This is the removable upper half of a motor's cable outlet: it carries the socket, keeps water out and gives service access to up to eight leads, and the next outlet stands 30 mm to the side. With heights from the motor's pad and distances from the swivel's axis, it sits on an elbow with a 23.4 mm collar, up to 12.8 in front and up to 33 at the back, where a 14.4 mm slot open to the front takes this part's middle, a 14.4 mm gland at 10.6 holding a 12 × 1.5 mm O-ring over a 12.2 mm hole, and two cheeks, 26.8 mm over both and 15.6 mm apart at the back, ending at 33 with M3 threads 3.6 mm behind the axis and 9.8 mm to each side. The socket's barrel lies level at 22.8, screws in with M22 × 0.75 until it stops 13.3 mm ahead of the axis, and has a 1.5 mm O-ring on a 20 mm neck; its insert's three dogs, 2 mm long between radii 7.6 and 8.8 mm, 120 degrees wide at the top and 40 at 130 and 230 degrees from it, must not turn under 2 N m. Under the elbow, four M2.5 screws on a 20.4 mm square round the axis hold its base to the pad, and a driver must reach them past this part, two at each setting of the swivel. Yearly need: 20,000.

This part forms the whole roof and a tongue down the back between the cheeks. Taking it off does not bare the leads: they run in its closed bore and lift out with it. It must rise 23 mm before the tongue clears the elbow, and the leads have only about 15 mm to spare, so their plugs and the earth lug are freed inside the motor first. The leads are then served on the bench: with the barrel unscrewed, the insert draws forward, clears the nose after 12 mm (10 of seat and 2 of dogs), and brings the leads out of the bore behind it. It is cast in zinc with its nose on a slide; the barrel's seat is then bored and threaded.

The sides stay within 13.8 mm of the middle, leaving 2.4 mm to an equal neighbour. A 12 mm spigot reaches 1.6 mm past the gland's floor, with a 1.1 mm lead-in at 20 degrees so that it enters the O-ring without cutting it. Its 9.8 mm bore takes the leads up and round to the socket.

The barrel's seat is 22.4 mm at the mouth, which squeezes the O-ring on the 20 mm neck by 20%. The M22 thread lies behind that, on the dry side. In its floor are three pockets, 2.3 mm deep, for the insert's dogs.

Two sunk seats put 3.5 mm of metal under the screw heads, and an open groove runs through the roof beside each.

The model, in FreeCAD:

```python
"""Hood."""

import math
import FreeCAD as App
import Part
from FreeCAD import Vector

DRAFT = 1  # degrees, on the castings
LEAN = math.tan(math.radians(DRAFT))
LEAD = 0.4  # lead-in chamfers
RELIEF_DEEP = 0.2
GAP = 0.2  # clearance between faces that stay as cast or moulded
CLEARANCE = {2.5: 2.9, 3: 3.4}  # holes for screws
BASE_HOLES = 20.4
COLLAR_D = 23.4
COLLAR_Z = 12.8
ELBOW_Z = 10.3
ELBOW_TOP = 33
SEAM_X, SEAM_Z, SEAM_R = -6, 20, 15
BACK_R, TONGUE_W, GROOVE_R, GROOVE_FLARE, BOSS_END = 13.6, 14.2, 3, 27, 68
GLAND_D = 14.4
DUCT_D = 12
DUCT_BORE = 9.8
DUCT_Z = 9
ROOF_Z = 36.5
DUCT_LEAD = 1.1  # the spigot's 20 degree lead-in for its O-ring, to ISO 3601-2
HOOD_SCREW_X = 3.6
HOOD_SCREW_Y = 9.8
HOOD_SEAT_Z = 36.5
HOOD_SCREW = 3
NOTCH_R = 3.2
BARREL_Z, NOSE_X, HOOD_TOP, BACK_X = 22.8, -23.3, 39.5, 1
HOOD_ROWS = (  # x, half width, top, bottom, fullness above and below
    (NOSE_X, 12.4, 35.2, 10.3, 2, 2),
    (-21, 12.9, 36.5, 8.7, 2.2, 2.1),
    (-18.5, 13.4, 37.6, 7.7, 2.6, 2.2),
    (-15.5, 13.7, 38.5, 8.6, 3.2, 2.6),
    (-12, 13.8, 39.1, 9.9, 4.1, 3.4),
    (-8, 13.8, 39.4, ELBOW_Z, 5.3, 5),
    (-3.5, 13.7, HOOD_TOP, ELBOW_Z, 6.8, 6.6),
    (BACK_X, BACK_R, HOOD_TOP, ELBOW_Z, 7.6, 7.4),
)
SEAT_D, SEAT_L, SEAT_X = 22.4, 3.8, -13.3  # the bore in which the barrel is sealed, and the floor on which it stops
SEAT_THREAD = 22
RUN_OUT = 1.3
THROAT_D, THROAT_X, THROAT_W, THROAT_HIGH = 15.2, -11, 11.6, 9.45
DOGS = ((0, 120), (130, 40), (230, 40))
INSERT_D = 18

X_AXIS, Z_AXIS = Vector(1, 0, 0), Vector(0, 0, 1)


def polar(radius, degrees):
    return radius * math.cos(math.radians(degrees)), radius * math.sin(math.radians(degrees))


def flare(height, degrees):
    """How far a drafted wall leans over its height."""
    return height * math.tan(math.radians(degrees))


def line(a, b):
    return Part.LineSegment(a, b).toShape()


def arc(a, b, c):
    return Part.Arc(a, b, c).toShape()


def slot(a, b, radius, z):
    """The outline of a slot between two centres."""
    a, b = Vector(a[0], a[1], z), Vector(b[0], b[1], z)
    along = (b - a).normalize() * radius
    side = Vector(-along.y, along.x, 0)
    return Part.Wire([
        line(a - side, b - side),
        arc(b - side, b + along, b + side),
        line(b + side, a + side),
        arc(a + side, a - along, a - side),
    ])


def block(x0, x1, half, z0, z1, grow):
    """A block with drafted sides, each of which moves out by grow from z0 to z1."""
    ends = []
    for z, g in ((z0, 0), (z1, grow)):
        corners = [(x0 - g, -half - g), (x1 + g, -half - g), (x1 + g, half + g), (x0 - g, half + g)]
        ends.append(Part.makePolygon([Vector(x, y, z) for x, y in corners + corners[:1]]))
    return Part.makeLoft(ends, True, True)


def turned(profile, axis=X_AXIS):
    """The solid of a closed profile of (place along the axis, diameter)."""
    points = [axis * at + Vector(0, d / 2, 0) for at, d in profile]
    return Part.Face(Part.makePolygon(points + points[:1])).revolve(Vector(0, 0, 0), axis, 360)


def filled(profile):
    """An open profile, closed along the axis."""
    return [(profile[0][0], 0), *profile, (profile[-1][0], 0)]


def seam(gap=0):
    """What lies behind and under the seam between elbow and hood."""
    x = SEAM_X - gap
    foot, bend = Vector(x - SEAM_Z * LEAN, 0, 0), Vector(x, 0, SEAM_Z)
    crown = Vector(x + SEAM_R - math.sqrt(SEAM_R**2 - (ELBOW_TOP - SEAM_Z) ** 2), 0, ELBOW_TOP)
    # the arc is tangent to the flank
    normal = Vector(1, 0, -LEAN).normalize()
    chord = crown - bend
    radius = chord.dot(chord) / (2 * chord.dot(normal))
    centre = bend + normal * radius
    middle = centre + ((bend + crown) * 0.5 - centre).normalize() * radius
    rest = Part.makePolygon([crown, Vector(2 * BACK_R, 0, ELBOW_TOP), Vector(2 * BACK_R, 0, 0), foot])
    face = Part.Face(Part.Wire([line(foot, bend), arc(bend, middle, crown), *rest.Edges]))
    return face.translated(Vector(0, -2 * BACK_R, 0)).extrude(Vector(0, 4 * BACK_R, 0))


def groove_outline(z, grow):
    at, screw = BASE_HOLES / 2, Vector(HOOD_SCREW_X, HOOD_SCREW_Y, 0)
    radius, hole = GROOVE_R + grow, Vector(at, at, 0)
    side = hole + Vector(*polar(radius, 180 + GROOVE_FLARE))
    boss = (side - screw).dot(Vector(*polar(1, GROOVE_FLARE)))
    start, middle, end = (screw + Vector(*polar(boss, a)) for a in (GROOVE_FLARE, (GROOVE_FLARE + BOSS_END) / 2, BOSS_END))
    low = Vector(at, at - radius, 0)
    outer = Part.makePolygon([
        end,
        end + Vector(*polar(2 * GROOVE_R, 90 + BOSS_END)),
        Vector(2 * at, 2 * at, 0),
        Vector(2 * at, at - radius, 0),
        low,
    ])
    wire = Part.Wire([
        *outer.Edges,
        arc(low, hole + Vector(*polar(radius, 225 + GROOVE_FLARE / 2)), side),
        line(side, start),
        arc(start, middle, end),
    ])
    return wire.translated(Vector(0, 0, z))


def grooves(z, height):
    """Two upright grooves let a driver reach the base's screws; each runs out round the boss of a hood screw."""
    groove = Part.makeLoft([groove_outline(z, 0), groove_outline(z + height, flare(height, 0.6 * DRAFT))], True, True)
    return [groove, groove.mirror(Vector(0, 0, 0), Vector(0, 1, 0))]


HOOD_SCREWS = [(HOOD_SCREW_X, side * HOOD_SCREW_Y) for side in (-1, 1)]


def spine(width, z):
    """The hood's middle, or its room between the cheeks: round behind, and wider toward the top."""
    ends = [(z, width / 2), (HOOD_TOP, width / 2 + flare(HOOD_TOP - z, 0.8 * DRAFT))]
    return Part.makeLoft([slot((-COLLAR_D, 0), (0, 0), radius, at) for at, radius in ends], True, True)


def spline(points, start, end):
    """A smooth cubic through points at even parameters, with its derivatives at both ends."""
    last = len(points) - 1
    speeds = [start] + [Vector(0, 0, 0)] * (last - 1) + [end]
    for _ in range(40):
        for k in range(1, last):
            speeds[k] = ((points[k + 1] - points[k - 1]) * 3 - speeds[k - 1] - speeds[k + 1]) * 0.25
    poles = [points[0], points[0] + start * (1 / 3)]
    for k in range(1, last):
        poles.append(points[k] * 2 - points[k + 1] + (speeds[k] * 2 + speeds[k + 1]) * (1 / 3))
    poles += [points[-1] - end * (1 / 3), points[-1]]
    curve = Part.BSplineCurve()
    curve.buildFromPolesMultsKnots(poles, [4] + [1] * (last - 1) + [4], [float(k) for k in range(last + 1)], False, 3)
    return curve.toShape()


def hood_quarter(x, half, reach, fullness):
    """A quarter of the hood's section, from its widest line at the barrel's height to the crown or keel."""
    lean = LEAN * abs(reach)
    fine = [((math.cos(t) ** (2 / fullness)), math.sin(t) ** (2 / fullness)) for t in (k * math.pi / 2000 for k in range(1000))] + [(0, 1)]
    fine = [Vector(x, (half - lean * up) * out, BARREL_Z + reach * up) for out, up in fine]
    run = [0]
    for a, b in zip(fine, fine[1:]):
        run.append(run[-1] + (b - a).Length)
    points = [fine[0]]
    for k in range(1, 8):
        at = run[-1] * k / 8
        i = next(i for i, length in enumerate(run) if length > at)
        points.append(fine[i - 1] + (fine[i] - fine[i - 1]) * ((at - run[i - 1]) / (run[i] - run[i - 1])))
    ways = [Vector(0, -lean, reach).normalize(), Vector(0, -1, 0)]
    return spline([*points, fine[-1]], *[way * (run[-1] / 8) for way in ways])


def hood_skin():
    """A lofted head that flows into a round back."""
    sections = []
    for x, half, top, bottom, above, below in HOOD_ROWS:
        edges = [hood_quarter(x, half, top - BARREL_Z, above), hood_quarter(x, half, bottom - BARREL_Z, below)]
        sections.append(Part.Wire([*edges, line(Vector(x, 0, top), Vector(x, 0, bottom))]))
    head = Part.makeLoft(sections, True, False, False, 8)
    back = Part.Face(sections[-1]).revolve(Vector(BACK_X, 0, 0), Vector(0, 0, -1), 90)
    others = [s.mirror(Vector(0, 0, 0), Vector(0, 1, 0)) for s in (head, back)]
    return head.multiFuse([back, *others]).removeSplitter()


def hood_spigot():
    """It reaches below the skin, through the O-ring and into the elbow's collar."""
    return turned(filled([(DUCT_Z, DUCT_D - 2 * LEAD), (DUCT_Z + DUCT_LEAD, DUCT_D), (COLLAR_Z + GAP, DUCT_D)]), Z_AXIS)


def hood_pocket():
    """The room for the elbow, round the spine and its spigot; the tongue closes its back."""
    tongue = block(BACK_R / 2, 3.5 * BACK_R, (TONGUE_W - 0.2) / 2, ELBOW_TOP, 0, -flare(ELBOW_TOP, 0.6 * DRAFT))
    pocket = seam(GAP).cut(tongue)
    pocket = pocket.fuse(turned(filled([(0, COLLAR_D + 0.65), (ELBOW_TOP, COLLAR_D - 0.15)]), Z_AXIS))
    # cores the roof ahead of the screws
    radius, height = COLLAR_D / 2 - 0.4, ROOF_Z - ELBOW_TOP - 0.5
    shrink = flare(height, 10 * DRAFT)
    core = Part.makeCone(radius, radius - shrink, height, Vector(0, 0, ELBOW_TOP))
    core = core.common(block(-COLLAR_D, 0, COLLAR_D, ELBOW_TOP, ELBOW_TOP + height, -shrink))
    pocket = pocket.fuse(core).removeSplitter()
    pocket = pocket.cut(spine(GLAND_D - 2 * GAP, COLLAR_Z + GAP))
    # blunts the core beside the spine
    z, front = COLLAR_Z + GAP, SEAM_X - 2
    pocket = pocket.cut(block(front - COLLAR_D, front, COLLAR_D / 2, z, z + ELBOW_TOP, flare(ELBOW_TOP, 0.8 * DRAFT)))
    pocket = pocket.cut(hood_spigot())
    bore = turned(filled([(DUCT_Z, DUCT_BORE), (ROOF_Z - 1, DUCT_BORE - 1), (ROOF_Z, DUCT_BORE - 3)]), Z_AXIS)
    return pocket.fuse(bore).removeSplitter()


def hood_notches():
    """Seats for the two screws, and the driver's grooves through the roof."""
    notches = []
    ends = [(HOOD_SEAT_Z, NOTCH_R), (HOOD_TOP, NOTCH_R + flare(HOOD_TOP - HOOD_SEAT_Z, 2 * DRAFT))]
    for x, y in HOOD_SCREWS:
        out = (x, y + math.copysign(2 * NOTCH_R, y))
        notches.append(Part.makeLoft([slot((x, y), out, radius, z) for z, radius in ends], True, True))
    notches += grooves(ELBOW_TOP, HOOD_TOP - ELBOW_TOP)
    return notches[0].multiFuse(notches[1:]).removeSplitter()


def dogs_outline(x, shrink):
    """The throat's round, with the room for the insert's dogs."""

    def spot(radius, degrees):
        up, out = polar(radius, degrees)
        return Vector(x, out, BARREL_Z + up)

    inner = THROAT_D / 2 - shrink
    rooms = []
    for (middle, span), outer in zip(DOGS, (THROAT_HIGH, INSERT_D / 2, INSERT_D / 2)):
        outer -= shrink
        near = span / 2 - math.degrees(math.asin(shrink / inner))
        far = span / 2 - math.degrees(math.asin(shrink / outer))
        rooms.append((middle, near, far, outer))
    edges = []
    for k, (middle, near, far, outer) in enumerate(rooms):
        following = rooms[(k + 1) % len(rooms)]
        leave = middle + near
        enter = following[0] - following[1] + (360 if k == len(rooms) - 1 else 0)
        edges += [
            line(spot(inner, middle - near), spot(outer, middle - far)),
            arc(spot(outer, middle - far), spot(outer, middle), spot(outer, middle + far)),
            line(spot(outer, middle + far), spot(inner, leave)),
            arc(spot(inner, leave), spot(inner, (leave + enter) / 2), spot(inner, enter)),
        ]
    return Part.Wire(edges)


def passage_outline(x, shrink):
    """The way on into the spine: round below, and high."""
    half, high = THROAT_W / 2 - shrink, THROAT_HIGH - GAP / 2 - shrink
    low = BARREL_Z - (THROAT_D - 2 * GAP - THROAT_W) / 2
    shoulder = BARREL_Z + math.sqrt(high**2 - half**2)
    a, b = Vector(x, half, low), Vector(x, half, shoulder)
    c, d = Vector(x, -half, shoulder), Vector(x, -half, low)
    return Part.Wire([
        line(a, b),
        arc(b, Vector(x, 0, BARREL_Z + high), c),
        line(c, d),
        arc(d, Vector(x, 0, low - half), a),
    ])


def hood_throat():
    """From the barrel's seat into the spine, with three pockets for the insert's dogs. The upper one is high, to core the roof."""
    parts = []
    for section, end in ((dogs_outline, THROAT_X), (passage_outline, -DUCT_BORE / 5)):
        parts.append(Part.makeLoft([section(SEAT_X, 0), section(end, flare(end - SEAT_X, DRAFT))], True, True))
    return parts[0].fuse(parts[1]).removeSplitter()


SEAT_MOUTH = [(NOSE_X, SEAT_D + 0.7), (NOSE_X + 2 * LEAD, SEAT_D), (NOSE_X + SEAT_L, SEAT_D)]
SEAT_RELIEF_D = SEAT_THREAD + RELIEF_DEEP
HOOD_SEAT = [*SEAT_MOUTH, (NOSE_X + SEAT_L + GAP, SEAT_THREAD), (SEAT_X - RUN_OUT, SEAT_THREAD), (SEAT_X - RUN_OUT, SEAT_RELIEF_D), (SEAT_X, SEAT_RELIEF_D)]

hood = hood_skin().fuse(hood_spigot()).removeSplitter()
for hollow in (hood_pocket(), hood_notches(), hood_throat()):
    hood = hood.cut(hollow)
for x, y in HOOD_SCREWS:
    hood = hood.cut(Part.makeCylinder(CLEARANCE[HOOD_SCREW] / 2, HOOD_SEAT_Z - ELBOW_TOP, Vector(x, y, ELBOW_TOP)))
hood = hood.cut(turned(filled(HOOD_SEAT)).translated(Vector(0, 0, BARREL_Z)))

result = hood.removeSplitter()
Part.show(result)
```
